Behind a small motor in a plastic gearbox, this piece presses the motor forward against fixed stops, so that it neither rattles nor shifts at 9,000 rpm. It lies between a flat wall and the motor's flat side, which are 0.7 mm apart. The motor's can is 18.6 mm long and its flat about 8.7 mm wide; two ribs on the wall, 14.1 mm apart, limit the length along the motor. It must stay in place while the motor is laid in from the front. The air is dusty, and the yearly number is 300,000.

The gap varies with the motor's and the mouldings' tolerances, so the piece must be soft. A moulded spring finger would have almost no room to bend in 0.7 mm.

I use adhesive-backed foam, 1 mm thick. In the gap it is squeezed by 0.3 mm, or 30 percent, which leaves pressure when the gap is a little wide and doesn't crush the foam flat when it is narrow.

At 12 mm long it fits between the ribs with about 1 mm to spare at each end, enough for placing by hand. At 8 mm wide it stays on the can's flat. It is cut on a steel-rule die, and corners of 1 mm radius are less likely to peel.

CAD program (FreeCAD, mm):

```python
"""Motor pad."""

import FreeCAD as App
import Part
from FreeCAD import Vector

FOAM, FOAM_R = (12, 8, 1), 1  # it presses the motor forward against its fixed stops


def plate(length, width, thickness, radius):
    piece = Part.makeBox(length, width, thickness, Vector(-length / 2, -width / 2, 0))
    corners = [
        e for e in piece.Edges
        if abs(e.BoundBox.ZLength - thickness) < 1e-4
        and e.BoundBox.XLength < 1e-4
        and e.BoundBox.YLength < 1e-4
    ]
    return piece.makeFillet(radius, corners)


result = plate(*FOAM, FOAM_R)
Part.show(result)
```
